This fixed wheel lets a motorised finger climb round its own knuckle: a hardened worm of module 0.5, 4.5 mm pitch diameter and single start starts 8.5 mm straight behind the knuckle axis, toward the wrist, and walks 93° round it toward the back of the hand, at 25:1. The wheel sits on a 2.5 mm spindle in a 3.68 mm fork slot, is held by a 2 mm pin 3 mm palmward and 2 mm wristward of the axis, and must stay clear of the fork's solid neck, which begins 5 mm palmward, and of a soft 4.4 mm stop centred 6.6 mm palmward and 1.1 mm fingerward of the axis. A cord hitched to a pin 3.3 mm from the axis, 25° fingerward of the back direction, wraps at 2.6 mm radius; the greased mesh turns under 0.98 N·m and holds 3.1 N·m locked, and 1,200 wheels are needed a year.

Against a hardened worm the wheel should be the softer, sliding partner, so it is of a copper alloy; the load on the teeth, below, decides which. The ratio and centres fix 25 teeth on a 6.25 mm pitch radius.

Locked, 3.1 N·m puts 496 N on the teeth. I make the wheel 3.6 mm wide, nearly the whole slot. A tooth is 0.85 mm thick at the middle of its root, so one tooth alone would see 162 MPa of shear. Bending is worse: 496 N at the pitch line, 0.625 mm above the root, makes 6 × 496 × 0.625 / (3.6 × 0.85²) = 715 MPa, or about 520 MPa if I count the root's thickening to 1.2 mm at the wheel's faces. Hard-drawn phosphor bronze yields at about 450 MPa, so a tooth of it that bears the load alone would bend for good. I therefore chose age-hardened beryllium copper, C17200, which yields above 1,000 MPa, 1.4 times the 715, and is still softer than the worm. The wheel is cut from bar that is already hardened, so that no later heat distorts its teeth. It is cut wet, for its dust harms the lungs, and it still needs a proof test.

A hob of the worm's own size is plunged into the turned blank. It leaves throated teeth that wrap round the worm and bear across the full width.

Only ten teeth remain. They cover the 93° of travel with one and a half to two to spare at either end. The rest is milled away to clear the fork's neck and the stop, leaving a 2.6 mm lobe for the cord and a notch of 2.9 mm diameter for its hitch. The lock pin's hole goes right through.

The part in build123d (millimetres):

```python
"""Worm wheel, of age-hardened beryllium copper C17200, cut wet. Throated, so that the worm bears across the whole face.
The origin is on the knuckle axis, midway across the wheel's width; x points to the wrist and y to the back of the hand.
The finger's y and z, named below, point to the back of the hand and to the straight finger's tip."""

import math
from build123d import *

SLIDE = 0.2
FORK_POST = -5
SPINDLE_D = 2.5
PIN_D = 2
LOCK_PIN = (-3, -2)
MODULE, WHEEL_TEETH, WHEEL_W, WORM_D, FLANK, BACKLASH = 0.5, 25, 3.6, 4.5, 20, 0.03
WHEEL_R = MODULE * WHEEL_TEETH / 2
CENTRES, LEAD_ANGLE = WHEEL_R + WORM_D / 2, math.degrees(math.atan(MODULE / WORM_D))
HOB_R = WORM_D / 2 + 1.25 * MODULE
THROAT_R = WORM_D / 2 - MODULE
WHEEL_RIM = 6.9
LOBE_R = 2.6
TENDON_PIN_R = 3.3
TENDON_PIN_TURN = 25
HITCH_D = 2.9
CUT, KEEP = Mode.SUBTRACT, Mode.INTERSECT


def both(width, middle=0):
    return middle - width / 2, middle + width / 2


def polar(radius, degrees):
    return radius * math.cos(math.radians(degrees)), radius * math.sin(math.radians(degrees))


def outline(corners):
    """A flat face through corners (u, v), or (u, v, radius) where one is rounded."""
    face = Face(Wire.make_polygon([c[:2] for c in corners]))
    for u, v, radius in (c for c in corners if len(c) == 3):
        face = face.fillet_2d(radius, [face.vertices().sort_by_distance((u, v, 0))[0]])
    return face if face.normal_at().Z > 0 else -face


def prism(face, plane, span, mode=Mode.ADD):
    """Extrudes a flat face on a plane, between two distances along the plane's normal."""
    return extrude(plane.offset(span[0]) * face, span[1] - span[0], dir=plane.z_dir, mode=mode)


def rod(d, plane, at, span, mode=Mode.ADD):
    """A round boss or hole, square to a plane."""
    return prism(Pos(at) * Face(Wire.make_circle(d / 2)), plane, span, mode)


TENDON_PIN = polar(TENDON_PIN_R, TENDON_PIN_TURN)


def tooth_half(radius, pitch_radius, teeth, thinner):
    """Half the angle that an involute tooth takes at a radius."""
    involute = lambda a: math.tan(a) - a
    base = pitch_radius * math.cos(math.radians(FLANK))
    return math.degrees(math.pi / 2 / teeth - thinner / 2 / pitch_radius + involute(math.radians(FLANK)) - involute(math.acos(min(base / radius, 1))))


def toothed(teeth, flank):
    """A gear's section from one flank, (radius, half angle) from root to tip; a gap lies on +x."""
    edges, step = [], 360 / teeth
    for k in range(teeth):
        rise, fall = ([polar(r, (k + 0.5) * step + way * half) for r, half in flank] for way in (-1, 1))
        edges += [Edge.make_spline(rise), Edge.make_line(rise[-1], fall[-1]), Edge.make_spline(fall[::-1]),
                  Edge.make_line(fall[0], polar(flank[0][0], (k + 1.5) * step - flank[0][1]))]
    return Wire(edges)


WHEEL_DRAWN = Plane.XY.rotated((0, 0, 90))  # the finger's y and z, on the wheel


def wheel_waste():
    """What is milled off the hobbed disc, in the finger's y and z: ten teeth, the lobe and the notch for the tendon's hitch remain."""
    gap, root = 360 / WHEEL_TEETH, CENTRES - HOB_R
    first, last = -90 - 2 * gap, -90 + 8 * gap
    with BuildSketch() as waste:
        add(outline([(0, 0), polar(10, last), (10, 10), (-10, 10), (-10, -10), polar(10, first), polar(root, first), (FORK_POST + SLIDE, -2.8), (FORK_POST + SLIDE, -1.4), (-4.1, 0.5), polar(LOBE_R, 130)]))
        Circle(LOBE_R, mode=CUT)
        with Locations(TENDON_PIN):
            Circle(HITCH_D / 2)
    return waste.sketch


def wrap(across):
    """How much further out the teeth stand at a distance from the wheel's middle plane."""
    return HOB_R - math.sqrt(HOB_R ** 2 - across ** 2)


def wheel_section(across):
    root, twist = CENTRES - HOB_R + wrap(across), math.degrees(across * math.tan(math.radians(LEAD_ANGLE)) / WHEEL_R)
    radii = [root + f * (WHEEL_RIM + 0.05 - root) for f in (0, 0.2, 0.4, 0.6, 0.8, 1)]
    thinner = BACKLASH - 2 * wrap(across) * math.tan(math.radians(FLANK))
    return Pos(0, 0, across) * Rot(0, 0, twist) * toothed(WHEEL_TEETH, [(r, tooth_half(r, WHEEL_R, WHEEL_TEETH, thinner)) for r in radii])


with BuildPart() as wheel:
    add(Solid.make_loft([wheel_section(k * WHEEL_W / 6) for k in range(-3, 4)]))
    Cylinder(WHEEL_RIM, WHEEL_W, mode=KEEP)
    Torus(CENTRES, THROAT_R, mode=CUT)
    prism(wheel_waste(), WHEEL_DRAWN, both(2 * WHEEL_W), CUT)
    rod(SPINDLE_D, WHEEL_DRAWN, (0, 0), both(WHEEL_W), CUT)
    rod(PIN_D, WHEEL_DRAWN, LOCK_PIN, both(WHEEL_W), CUT)

result = wheel.part
```
